A pallet truck's 12 mm deck has slots at the back for its lift ram and two towers, and needs a stiffener across their front ends. Sizes are from the deck's top and the centre line; x is from the fork heel.

The slots reach forward to x = 124. The ram pulls the deck down with 7.75 kN, or 11 when its relief valve opens, at each of y = ±34, and posts under the deck at y = ±154.5 hold it up. Ribs 50 high bring the ram's pull to the stiffener's rear face.

The ram's 20 mm port tube points forward at height 26 to 29 as the ram rocks, and ends between x = 141 and 150, where a hose screws on. The front face also carries a switch bracket on two M6 screws at y = 62, heights 18 and 46; the rear face takes M4 cable clips at y = ±114, height 16. Yearly need: 300.

Between the ram's two pulls the bending is constant: 7.75 kN × (154.5 - 34) = 934 N m. A plate on edge resists that with the least width, and width is short, since the hose must still reach the port. So it is 12 mm S355, laser-cut, standing at x = 128 to 140. That leaves 4 to the slots and at least 1 of port in front.

It is 60 high in the middle. The port passes through a 28 hole, which gives it at least 2 all round. With that hole the section modulus is about 5,800 mm³, so the stress is 160 MPa, or 230 at relief pressure, without help from the deck.

Toward the posts the bending fades, so the top slopes from 60 at y = ±86 to 25 at the ends, y = ±134. There 159 N m gives 127 MPa. The holes for the bracket and clips are threaded in the plate, so no nuts are needed behind it.

CAD program (build123d, mm):

```python
"""Cross beam, drawn lying down: x runs across the truck from the centre line (the brief's y),
y up from the deck's top, and z forward from the middle of the plate, which stands at the brief's x = 134.
DECK_Z, SWITCH_SCREWS_Z and the second figures of RAM_FOOT and BEAM_CLIP are heights over the floor.
"""

from build123d import *

SIDES = (-1, 1)
PLATE = 12  # the frames' plate
FORK_W = 175
FORK_SPAN = 550
TOWER_Y = (FORK_SPAN - 2 * FORK_W + PLATE) / 2
RAM_FOOT = (84, 68)
RAM_PORT = 208
PORT_WAY = 28
DECK_Z = 236
DECK_TOP = DECK_Z + PLATE
BEAM_H = 60
BEAM_L = 268
CLIP_SCREW = 12
BEAM_CLIP = (126, 264)
SWITCH_Y = 62
SWITCH_SCREWS_Z = (266, 294)

with BuildPart() as beam:
    with BuildSketch():
        Polygon((-BEAM_L / 2, 0), (BEAM_L / 2, 0), (BEAM_L / 2, 25), (TOWER_Y - 20, BEAM_H), (20 - TOWER_Y, BEAM_H), (-BEAM_L / 2, 25), align=None)
    extrude(amount=PLATE / 2, both=True)
    with Locations((0, RAM_FOOT[1] + RAM_PORT - DECK_TOP - 1)):
        Hole(PORT_WAY / 2)
    with Locations([(SWITCH_Y, z - DECK_TOP) for z in SWITCH_SCREWS_Z]):
        Hole(6 / 2)
    with Locations([(s * (BEAM_CLIP[0] - CLIP_SCREW), BEAM_CLIP[1] - DECK_TOP) for s in SIDES]):
        Hole(4 / 2)

result = beam.part
```
